- Keeps the outer rings of two matched angular contact bearings apart in a spindle nose.
- Bearings: 40 x 68 x 15, back to back, with 10 mm between their faces. The facing sides of the outer rings are flat from Ø57.3 to Ø66.
- Housing bore: Ø68.004. The spacer must slide in by hand.
- An inner spacer, Ø48 outside and also 10 mm long, turns inside it at 18,000 rpm. Any difference in length between the two changes the bearing preload.
- It is clamped axially, and passes on 300 N of cutting thrust. 3,000 a year.

Length is everything here; the diameters only have to stay out of the way. I turn a plain ring from C45 tube and grind both faces in the same set-up as the inner spacer's, so the two come out equally long and the matched preload survives.

The outside is 67.94 mm, 0.064 mm smaller than the bore, so the ring slides in and leaves centring to the bearings. The inside is 59 mm. That gives a 3.5 mm wide contact on the flat of each outer ring and leaves 5.5 mm to the turning inner spacer.

The contact on each bearing is 687 mm², so even a clamping force of 5 kN makes under 8 MPa, and the ring shortens very little. Hardening would add nothing at that pressure.

The part in FreeCAD (millimetres):

```python
"""Outer spacer."""

import FreeCAD as App
import Part
from FreeCAD import Vector

FRONT_OD = 68
SPACER_L = 10
OUTER_ABUT = 62
SLIP = 0.02


def ring(od, bore, length):
    return Part.makeCylinder(od / 2, length).cut(Part.makeCylinder(bore / 2, length))


result = ring(FRONT_OD - 3 * SLIP, OUTER_ABUT - 3, SPACER_L)
Part.show(result)
```
